Between the mast and the camera platform of a toy rover sits a small double joint, 60,000 a year, which lets the head fold away and look up or down. Taking the mast's upper eye as datum, that eye is a C-clip 6.8 mm across and 4.8 mm wide, made for a 4.0 mm pin, on a rod 3.7 mm thick; this joint should swing about 250° round it. The platform's parallel 4.0 mm pin lies 12 mm away, between cheeks 5.9 mm apart that reach 3.8 mm round it, and tilts through about 140°. The head weighs only a few grams, but must stay where a child's finger leaves it.

The mast already brings a clip, so this end must offer a pin; the platform brings a pin, so the other end must be a clip. That makes a fork at the back and a C in front, in one acetal moulding.

The fork's cheeks stand 5.1 mm apart, which leaves the mast's eye 0.15 mm at each side, and a 4.0 mm pin joins them. The bridge between the cheeks starts 5.3 mm from that pin, so it clears the eye by 1.9 mm and meets the rod only near the ends of the swing. It ends 4.6 mm short of the tilt pin, outside the 3.8 mm that the platform's cheeks sweep.

From there a 3 mm neck runs between those cheeks to a C 5.6 mm wide. Its 3.96 mm bore and two sprung beads grip the pin and hold the tilt. The mould parts through the fork's pin, and a slide from each side forms the C.

The model, in build123d:

```python
"""Knuckle. About the rod's upper eye, reaching toward -x."""

import math
from build123d import *

DRAFT = 0.7
NIP = 0.04  # the C's bore is so much tighter than its pin, on diameter
SPRUNG = 0.12  # how far the pin keeps each bead of the C bent aside, to make friction
GAP = 0.15  # end play at each side of a hinge
SIDES = (1, -1)
EYE_R = 3.4
EYE_HALF = 2.4
CROSS_PIN_D = 4
KNUCKLE_LENGTH, KNUCKLE_R, KNUCKLE_HALF, KNUCKLE_HEAD = 12, 3.8, 6.2, 2.8
ADD = Mode.ADD
CUT = Mode.SUBTRACT


def point(axis, u, v, level):
    return Vector(*{"x": (level, u, v), "y": (u, level, v), "z": (u, v, level)}[axis])


def rect(u0, u1, v0, v1, r=0):
    return [(u0, v0, r), (u1, v0, r), (u1, v1, r), (u0, v1, r)]


def disc(u, v, r):
    return [(u, v, r)]


def polar(r, angle, u=0, v=0):
    return u + r * math.cos(math.radians(angle)), v + r * math.sin(math.radians(angle))


def turned(corners, angle, u=0, v=0):
    c, s = polar(1, angle)
    return [(u + p[0] * c - p[1] * s, v + p[0] * s + p[1] * c, *p[2:]) for p in corners]


def flipped(corners, su=1, sv=1):
    return [(su * p[0], sv * p[1], *p[2:]) for p in corners]


def symmetric(half, su=1, sv=1):
    return half + flipped(half, su, sv)[::-1]


def sketch(axis, corners, level, inset=0):
    """The face inside the corners at that level, drawn in all round by inset. One corner gives a circle."""
    if len(corners) == 1:
        u, v, r = corners[0]
        return Face(Wire.make_circle(r - inset, Plane(point(axis, u, v, level), point(axis, 1, 0, 0), point(axis, 0, 0, 1))))
    flat = [Vector(c[0], c[1]) for c in corners]
    hand = math.copysign(1, sum(a.cross(b).Z for a, b in zip(flat, flat[1:] + flat[:1])))
    bends = []
    for k, corner in enumerate(corners):
        a, b = (flat[k] - flat[k - 1]).normalized(), (flat[(k + 1) % len(flat)] - flat[k]).normalized()
        bend = math.atan2(a.cross(b).Z, a.dot(b))
        at = flat[k] + Vector(-a.Y - b.Y, a.X + b.X) * (hand * inset / (1 + a.dot(b)))
        r = max(corner[2] - math.copysign(1, bend * hand) * inset, 0.1) if len(corner) > 2 and corner[2] else 0
        run = r * math.tan(abs(bend) / 2)
        crown = at + (b - a).normalized() * (r / math.cos(bend / 2) - r) if r else at
        bends.append([point(axis, p.X, p.Y, level) for p in (at - a * run, crown, at + b * run)])
    edges = []
    for (start, crown, end), (following, _, _) in zip(bends, bends[1:] + bends[:1]):
        if (end - start).length > 1e-6:
            edges.append(Edge.make_three_point_arc(start, crown, end))
        if (following - end).length > 1e-6:
            edges.append(Edge.make_line(end, following))
    return Face(Wire(edges))


def prism(axis, corners, start, end, mode=ADD):
    """A straight extrusion from one level to another."""
    return extrude(sketch(axis, corners, start), abs(end - start), dir=point(axis, 0, 0, end - start), mode=mode)


def fin(axis, corners, start, end, pull, parting, mode=ADD):
    """An extrusion across the mould's pull, whose two end faces are drafted from the parting."""
    (start, end), reach = sorted((start, end)), 1 + max(abs(point(axis, c[0], c[1], 0).dot(point(pull, 0, 0, 1)) - parting) + sum(c[2:])
        for c in corners)
    lean = reach * math.tan(math.radians(DRAFT)) * (-1 if mode == CUT else 1)
    section = [(start, parting), (start + lean, parting + reach), (end - lean, parting + reach), (end, parting), (end - lean, parting - reach),
        (start + lean, parting - reach)]
    third = ({"x", "y", "z"} - {axis, pull}).pop()
    roof = prism(third, section if axis < pull else [p[::-1] for p in section], -200, 200, Mode.PRIVATE)
    add(prism(axis, corners, start - 2, end + 2, Mode.PRIVATE) & roof, mode=mode)


def spin(axis, centre, profile, mode=ADD):
    """A revolve of corners (radius, level) about the line along axis through centre."""
    seat = Plane(point(axis, *centre, 0), point(axis, 1, 0, 0), point(axis, 0, 0, 1))
    return revolve(seat * sketch("y", profile, 0), Axis(seat.origin, seat.z_dir), mode=mode)


def pin(axis, centre, d, root, tip, lead=0.3):
    """A pin or peg with a lead-in chamfer."""
    back = tip - math.copysign(lead, tip - root)
    spin(axis, centre, [(0, root), (d / 2, root), (d / 2, back), (d / 2 - lead, tip), (0, tip)])


def open_to_c(centre, d, half, angle):
    """Opens an eye along y to a C that clips over a pin; the bead at each tip stays sprung against it."""
    bead, r = 0.5, d / 2
    out, across = polar(r + bead - SPRUNG, 68)
    hole("y", centre, d - NIP, -half - 1, half + 1)
    prism("y", turned(symmetric([(0, across - 0.3), (out, across - 0.3), (out + 4, across + 0.9)], sv=-1), angle, *centre), -half - 1, half + 1, CUT)
    for side in SIDES:
        prism("y", turned(disc(out, side * across, bead), angle, *centre), -half + 0.1, half - 0.1)


def hole(axis, centre, d, start, end):
    prism(axis, disc(*centre, d / 2), start, end, CUT)


cheek, r, head = EYE_HALF + GAP, KNUCKLE_R, (-KNUCKLE_LENGTH, 0)
with BuildPart() as knuckle:
    for side in SIDES:
        fin("y", [(-6.6, -1.7), (-3.2, -r, 1), (r, -r, r), (r, r, r), (-3.2, r, 1), (-6.6, 1.7)], side * cheek, side * KNUCKLE_HALF, "z", 0)
        pin("y", (0, 0), 6, side * (KNUCKLE_HALF - 0.5), side * (KNUCKLE_HALF + 0.8))
    prism("y", disc(0, 0, CROSS_PIN_D / 2), -cheek - 0.5, cheek + 0.5)
    hole("y", (0, 0), 2.2, cheek + 1.8, KNUCKLE_HALF + 2)
    prism("y", rect(-7.4, -5.3, -1.6, 1.6, 0.5), -KNUCKLE_HALF + 0.3, KNUCKLE_HALF - 0.3)
    prism("x", disc(0, 0, 1.5), -6, -KNUCKLE_LENGTH)
    fin("y", disc(*head, EYE_R), -KNUCKLE_HEAD, KNUCKLE_HEAD, "z", 0)
    open_to_c(head, CROSS_PIN_D, KNUCKLE_HEAD, 180)

result = knuckle.part
```
